The user of a hand-cranked food machine holds this handle, which must turn freely on a 10 mm steel rod while the hand pushes with up to 130 N. Measured from the face of a 13 mm collar on the rod, the rod is plain to 71.5 mm and threaded M10 from there to its end at 88.5 mm; a locknut, 16 mm across flats and 11.4 mm high, keeps the handle on and must not catch the palm. Hands are wet and greasy, the crank is washed daily, and 3,000 handles are needed a year.

Bakelite stands hot water and grease, stays stiff, and runs on chromed steel without a bush: 130 N over a 10 mm rod and 71.5 mm of plain length is only 0.18 MPa. It is compression moulded over a tapered pin, then drilled to 10.3 mm, so the bore is parallel and turns freely.

The grip is 80 mm long and widens from 17.5 mm at the collar to 23 mm. A rounded bead, 26 mm across, ends it and stops a greasy hand from sliding off. The taper also serves as draft, and the mould parts at the bead.

A recess 19.5 mm across and 5 mm deep takes the foot of the nut, whose corners measure 18.5 mm. Its floor lies 75 mm from the collar, so the nut can stop 0.5 mm short of it and still fill its thread. The bead surrounds the nut's foot; the other 6.9 mm stand out past the end of the grip, narrower than the bead.

CAD program (CadQuery, mm):

```python
"""Grip."""

import cadquery as cq

GRIP_L, GRIP_D0, GRIP_D1, GRIP_BEAD, GRIP_BORE = 80, 17.5, 23, 26, 10.3
GRIP_RECESS_D, GRIP_RECESS, GRIP_BAND, GRIP_STEP = 19.5, 5, 11, 0.3


def turned(points, rounds=None):
    """Solid of revolution about z through (radius, z) points; rounds maps a point's index to its fillet."""
    section = cq.Sketch().polygon([*points, points[0]])
    for index, radius in (rounds or {}).items():
        corner = cq.selectors.NearestToPointSelector((*points[index], 0))
        section = section.reset().vertices(corner).fillet(radius)
    return cq.Workplane("XZ").placeSketch(section.reset()).revolve(360, (0, 0, 0), (0, 1, 0))


def grip_body():
    return turned([(0, 0), (GRIP_D0 / 2, 0), (GRIP_D1 / 2 - GRIP_STEP, GRIP_L - GRIP_BAND), (GRIP_D1 / 2, GRIP_L - GRIP_BAND), (GRIP_D1 / 2 + 0.1, GRIP_L - 8),
                   (GRIP_BEAD / 2, GRIP_L - 5), (GRIP_BEAD / 2, GRIP_L), (0, GRIP_L)], {1: 2, 4: 3, 5: 3, 6: 2.5})


result = (
    grip_body()
    .faces(">Z")
    .workplane(origin=(0, 0, GRIP_L))
    .cboreHole(GRIP_BORE, GRIP_RECESS_D, GRIP_RECESS)
)
```
